- Frame round a drone camera; it protects the lens and lets the camera tilt.
- Datum: the tilt axis is x, the optical axis is z, forward positive, mm.
- Camera: body 14 square from z = -2.6 to 3.7, then a 13.9 diameter barrel to z = 13.6, with glass bulging to 14.6. Behind that glass the inner lens sits at z = 11.4. M2 threads in both sides, on the x axis.
- Picture: 159° across the diagonal, 16:9, wide side along x. Nothing may show in it.
- Cradle cheeks, 4.4 wide, clamp it at x = ±8.1. The cradle's tilt stops meet its back at z = -2.8.
- Load: the craft meets a wall nose first, 11 N along the craft. The camera is set 25° up from level, and tilts from 0 to 30°.
- 20,000 a year, for use in damp air.

The glass is what breaks first, so something has to stand ahead of it without entering the picture. A 16:9 picture is narrow in height, about 39 degrees to each side of the axis. I put one petal above the lens and one below, reaching z = 16.6, 2 mm ahead of the glass. Seen from the inner lens they begin at about 54 degrees. Four corner lugs end at 13.2, behind the barrel's rim, so they stay out of the wide corners.

It is a PA6 moulding. With the camera level, each petal tip carries 5.5 N on about 6 x 1 mm, under 1 MPa. With the camera tilted, the lower petal takes all 11 N alone and also bends. At 30 degrees 5.5 N push across its tip, 6.9 mm from the root: 38 N mm on 12.4 x 1.2 mm, about 13 MPa if the curved root is counted as flat. Damp PA6 yields at about 40 MPa, but a crash is a blow, so this has to be tested.

The sleeve leaves 0.1 mm round the camera. Under the screws a rib on each side closes that gap, so that clamping doesn't bend the wall. Round pads of 4.4 mm outside give the cheeks a flat friction face. A slide from each side forms pad and hole.

CAD program (build123d, mm):

```python
"""Camera bezel."""

from functools import cache
from math import radians, tan
from build123d import *

DRAFT = 0.6  # degrees; the lugs' sides have 2
M2_CLEAR = 2.2
LENS_Z = 13.6
LENS_D = 14
CAMERA_W = 14
CAMERA_FACE = 3.7
BEZEL_HALF, BEZEL_BACK, BEZEL_FACE, BEZEL_PLAY = 8.1, -2.8, 4.7, 0.1
COLLAR_R, COLLAR_Z, PETAL_Z, PETAL_ROOT, PETAL_TIP, LUG_Z = 8.4, 9.7, 16.6, 5.8, 3.3, 13.2
CRADLE_BOSS_D = 4.4
UP = (Align.CENTER, Align.CENTER, Align.MIN)


def lean(height):
    """How far a drafted wall moves over that height."""
    return height * tan(radians(DRAFT))


def both_sides(half):
    """A closed outline from its half on +x."""
    return [*half, *((-p[0], *p[1:]) for p in reversed(half))]


def outline(corners):
    """A flat face through corners (x, y) or (x, y, radius)."""
    anticlockwise = sum(a[0] * b[1] - a[1] * b[0] for a, b in zip(corners, [*corners[1:], corners[0]])) > 0
    with BuildSketch() as face:
        Polygon(*(p[:2] for p in corners[::1 if anticlockwise else -1]), align=None)
        for x, y, *radius in corners:
            if radius:
                fillet(face.vertices().sort_by_distance((x, y, 0))[0], radius[0])
    return face.sketch


def drafted(face, z0, z1, draft=DRAFT):
    """The face at height z0, narrowing toward z1."""
    with BuildPart() as prism:
        with BuildSketch(Plane.XY.offset(z0)):
            add(face)
        extrude(amount=z1 - z0, taper=draft)
    return prism.part


def oblong(x0, x1, y0, y1, *radius):
    return outline([(x0, y0, *radius), (x1, y0, *radius), (x1, y1, *radius), (x0, y1, *radius)])


@cache
def make_bezel():
    """Origin on the pivot, +z along the optical axis."""
    room, bore = CAMERA_W / 2 + BEZEL_PLAY, LENS_D / 2 + BEZEL_PLAY
    with BuildPart() as petals:
        with Locations((0, 0, BEZEL_FACE)):
            Cone(COLLAR_R, COLLAR_R - lean(PETAL_Z - BEZEL_FACE), PETAL_Z - BEZEL_FACE, align=UP)
        with BuildSketch(Plane.XZ):
            add(outline(both_sides([(BEZEL_HALF - 0.05, BEZEL_FACE), (BEZEL_HALF - 0.15, COLLAR_Z), (PETAL_ROOT + 0.4, COLLAR_Z), (PETAL_ROOT - 0.6, LENS_Z, 1), (PETAL_TIP, PETAL_Z, 0.6)])))
        extrude(amount=COLLAR_R + 1, both=True, mode=Mode.INTERSECT)
    with BuildPart() as lug:  # one of four corner lugs, on the diagonal
        with BuildSketch(Plane.XZ):
            add(outline([(bore + 0.3, BEZEL_FACE), (10.2, BEZEL_FACE), (10, COLLAR_Z, 0.5), (9.1, COLLAR_Z + 0.6), (8.9, LUG_Z, 0.5), (bore + 0.3, LUG_Z)]))
        extrude(amount=2, both=True)
        add(drafted(oblong(0, 12, -1.3, 1.3), BEZEL_FACE, PETAL_Z, 2), mode=Mode.INTERSECT)
    with BuildPart() as bezel:
        add(drafted(oblong(-BEZEL_HALF, BEZEL_HALF, -BEZEL_HALF, BEZEL_HALF, 1.8), BEZEL_FACE, BEZEL_BACK))
        add(petals.part)
        with PolarLocations(0, 4, 45):
            add(lug.part)
        Cylinder(CRADLE_BOSS_D / 2, 2 * BEZEL_HALF, rotation=(0, 90, 0))  # friction pads
        add(drafted(oblong(-room - 0.05, room + 0.05, -room - 0.05, room + 0.05, 0.9), BEZEL_BACK, CAMERA_FACE), mode=Mode.SUBTRACT)
        with PolarLocations(0, 2):  # ribs that bear on the camera under the pivot screws
            add(drafted(oblong(CAMERA_W / 2 - 0.03, room + 0.5, -CRADLE_BOSS_D / 2, CRADLE_BOSS_D / 2), CAMERA_FACE, BEZEL_BACK))
        with BuildSketch(Plane.XZ):
            Polygon((0, CAMERA_FACE), (bore - 0.05, CAMERA_FACE), (bore + lean(PETAL_Z), PETAL_Z), (0, PETAL_Z), align=None)
        revolve(axis=Axis.Z, mode=Mode.SUBTRACT)
        Cylinder(M2_CLEAR / 2, 2 * BEZEL_HALF, rotation=(0, 90, 0), mode=Mode.SUBTRACT)
    return bezel.part


result = make_bezel()
```
